A helper walks behind the wearer of a walking exoskeleton and steadies him by a hand-hold on each side of the back frame. Please design that hold; we need 120 a year.

It ends in two sockets on the frame, each with a round bore of 20.2 mm, 28.5 mm deep. The sockets are screwed to the frame after the hold is in them. Their mouths are 267 mm apart. Both bores lie in one plane, and each points 21° outward from the straight line between the mouths. The edge of the back plate runs about 27 mm inside that line, and a full hand has to pass between.

The worst load is 500 N at the middle, in any direction, when the wearer stumbles. It is used indoors, with bare hands, and counts toward a tight mass limit.

The two bores nearly draw the part. One arc that leaves both of them straight has a radius of 133.5 / sin 21° = 372 mm, so a single bend does it, with 28 mm straight at each end for the sockets. The arc bows out by 25 mm and leaves about 41 mm between tube and plate for the fingers.

A 20 mm tube fills the bores with 0.2 mm to spare, enough for a glue line, and is a comfortable grip. With a 1.5 mm wall its section modulus is 375 mm³. Taking the ends as free to turn, 500 N gives 500 × 267 / 4 = 33 N m and 89 MPa, about half the yield of 6063-T6. A solid bar would be no better to hold and more than three times as heavy.

6063 tube is a stock item, and a bend this wide does not flatten it.

The model, in build123d:

```python
"""Handle: x outward from the frame's middle line, y up from hip height, z = 0 in the plane of the bores. The upper socket's mouth is at HANDLE_TOP."""

import math
from collections import namedtuple
from itertools import accumulate
from build123d import *

def polar(r, angle):
    return r * math.cos(math.radians(angle)), r * math.sin(math.radians(angle))


Run = namedtuple("Run", "start heading steps")


def advance(place, step, part=1.0):
    if not isinstance(step, tuple):
        return place * Pos(step * part, 0)
    side = math.copysign(step[1], step[0])
    return place * Pos(0, side) * Rot(0, 0, step[0] * part) * Pos(0, -side)


def stations(run):
    """The place and heading at the start of each step, and at the end."""
    return list(accumulate(run.steps, advance, initial=Pos(*run.start) * Rot(0, 0, run.heading)))


HANDLE_D, HANDLE_WALL, HANDLE_IN = 20, 1.5, 28
HANDLE_TOP, HANDLE_SLANT, HANDLE_BOW = (174, 404), -64, (-42, 372)
HANDLE = Run(tuple(Vector(*HANDLE_TOP) - Vector(*polar(HANDLE_IN, HANDLE_SLANT)))[:2], HANDLE_SLANT, [HANDLE_IN, HANDLE_BOW, HANDLE_IN])

at = stations(HANDLE)
with BuildPart() as handle:
    with BuildLine() as path:
        Line(at[0].position, at[1].position)
        ThreePointArc(at[1].position, advance(at[1], HANDLE_BOW, 0.5).position, at[2].position)
        Line(at[2].position, at[3].position)
    with BuildSketch(at[0] * Rot(0, 90, 0)):
        Circle(HANDLE_D / 2)
        Circle(HANDLE_D / 2 - HANDLE_WALL, mode=Mode.SUBTRACT)
    sweep(path=path.line)

result = handle.part
```
